- The turning top of a drone's outrunner motor: it joins magnets, shaft and propeller.
- Datum: the face on which the propeller sits, z up.
- Propeller hub: 18 mm pilot bore, four M4 screws at (±10.6, ±10.6) that reach 5.8 mm below the face.
- Shaft: 12.02 mm, with a 15 mm head that rests on the part at z = 3.
- Upper bearing: inner ring's top at z = -10, inside a 21 mm opening. The fixed post round it is 30 mm across and ends at z = -8.
- Magnet ring: 106 mm outside, 102 mm bore, top at z = -11. The magnets line its bore up to z = -14.
- Windings reach z = -11 at 35 to 44 mm radius, and need cooling air.
- Load: 216 N of lift, 8.5 N m, 4,300 rpm.
- Dusty, wet air. Yearly need: 18,000.

Everything here must run true to one axis at 4,300 rpm, but most of the shape is only a thin lid. I die cast it in A380 and turn just the faces that locate something: spigot, nose, bore, propeller seat and pilot.

The magnet ring is bonded round a 101.96 mm spigot, 2.5 mm high, which ends 0.5 mm above the magnets. Peak torque gives 8.5 / 0.051 = 167 N there, about 0.6 MPa on what the air outlets leave of the bond. A slim nose passes the post's 21 mm opening and stands on the bearing's inner ring. The lift goes into the shaft's head, so the press fit doesn't carry it alone.

The pilot is 17.95 mm, which leaves room for the pressed shaft to swell it. The four M4 bosses end 1 mm above the post. Under the lid, twelve ribs stiffen it and act as a fan; the air leaves through twelve 16.5 x 2.6 mm outlets just over the magnet ring.

The part in CadQuery (millimetres):

```python
"""Bell. The propeller's seat, the brief's z = 0, is at z = 83 here. With stock, the casting: fuller at the spigot, the nose and the propeller's seat and pilot, and with cored holes."""

import math
import cadquery as cq

DRAFT = 1
CAST_DRAFT = 1.5
MOTOR_D = 106
POST_TOP = 75
BEARING_BORE = 12
BEARING_TOP = 73
RING_TOP = 72
RING_BORE = 102
SPIGOT_Z, BELL_RIM, BELL_TOP, PILOT_D, PILOT_TOP = 69.5, 79, 83, 17.95, 86  # the shaft swells the pilot by about 0.015, and by 0.022 at most in the tightest H7/p6 fit
FAN_RIBS, FAN_OUTLET = 12, (17, 2.6)  # the cooling air leaves between the ribs, over the magnet ring
HUB_SCREWS = [(x, y) for x in (-10.6, 10.6) for y in (-10.6, 10.6)]


def tan(angle):
    return math.tan(math.radians(angle))


def facing_down(x, z):
    """A workplane at (x, 0, z) that extrudes toward -z."""
    return cq.Workplane(cq.Plane((x, 0, z), (1, 0, 0), (0, 0, -1)))


BELL_SPIGOT = RING_BORE - 0.04
GATE_FLAT = 0.3  # where the gate is trimmed

r, bore, spigot, pilot = MOTOR_D / 2, BEARING_BORE / 2, BELL_SPIGOT / 2, PILOT_D / 2

# (radius, height), from the top of the bore to the spigot's inner edge, then up the outside
outline = [
    (bore, PILOT_TOP),
    (bore, BEARING_TOP),
    (7.7, BEARING_TOP),
    (9, BELL_TOP - 3.5),
    (22, BELL_TOP - 3),
    (r - 5, BELL_RIM - 2.6),
    (r - 4.4, SPIGOT_Z),
    (spigot, SPIGOT_Z),
    (spigot, RING_TOP),
    (r, RING_TOP),
    (r, RING_TOP + 0.01),
    (r - 0.12, BELL_RIM - 0.4),
    (22, BELL_TOP),
    (pilot, BELL_TOP),
    (pilot, PILOT_TOP - 0.4),
    (pilot - 0.4, PILOT_TOP),
]
profile = cq.Sketch().polygon([*outline, outline[0]])
for x, z, radius in [(9, BELL_TOP - 3.5, 1), (r - 5, BELL_RIM - 2.6, 1.5), (r - 0.12, BELL_RIM - 0.4, 2)]:
    profile = profile.reset().vertices(cq.selectors.NearestToPointSelector((x, z, 0))).fillet(radius)
profile.reset()

bell = cq.Workplane("XZ").placeSketch(profile).revolve(360, (0, 0, 0), (0, 1, 0))

gate_z = RING_TOP - 0.5
gate = (
    cq.Workplane("XZ")
    .polyline([
        (r - GATE_FLAT, gate_z),
        (r + 5, gate_z),
        (r + 5, BELL_TOP),
        (r - GATE_FLAT - (BELL_TOP - gate_z) * tan(DRAFT), BELL_TOP),
    ])
    .close()
    .extrude(10, both=True)
)

wide, high = FAN_OUTLET
fan_outlets = (
    cq.Workplane("XY", origin=(0, 0, SPIGOT_Z - 1))
    .polarArray(r - 3, 180 / FAN_RIBS, 360, FAN_RIBS)
    .rect(8, wide)
    .extrude(RING_TOP + high - SPIGOT_Z + 1, taper=3)
)
bell = bell.cut(gate).cut(fan_outlets)

screw_bosses = (
    facing_down(0, BELL_TOP - 1)
    .pushPoints(HUB_SCREWS)
    .circle(8.4 / 2)
    .extrude(BELL_TOP - POST_TOP - 2, taper=3)
)
bell = bell.union(screw_bosses)

# fan ribs
rib = (
    cq.Workplane("XZ")
    .polyline([(23, BELL_TOP - 2), (r - 4, BELL_RIM - 1.5), (r - 4, RING_TOP + 0.5), (23, BELL_TOP - 6)])
    .close()
    .extrude(2, both=True)
    .intersect(facing_down((20 + r) / 2, BELL_TOP).rect(r - 20, 2.6).extrude(BELL_TOP - RING_TOP, taper=CAST_DRAFT))
)
for k in range(FAN_RIBS):
    bell = bell.union(rib.rotate((0, 0, 0), (0, 0, 1), 360 * k / FAN_RIBS))

# M4
screw_holes = (
    cq.Workplane("XY", origin=(0, 0, POST_TOP))
    .pushPoints(HUB_SCREWS)
    .circle(4 / 2)
    .extrude(BELL_TOP - POST_TOP)
)
result = bell.cut(screw_holes)
```
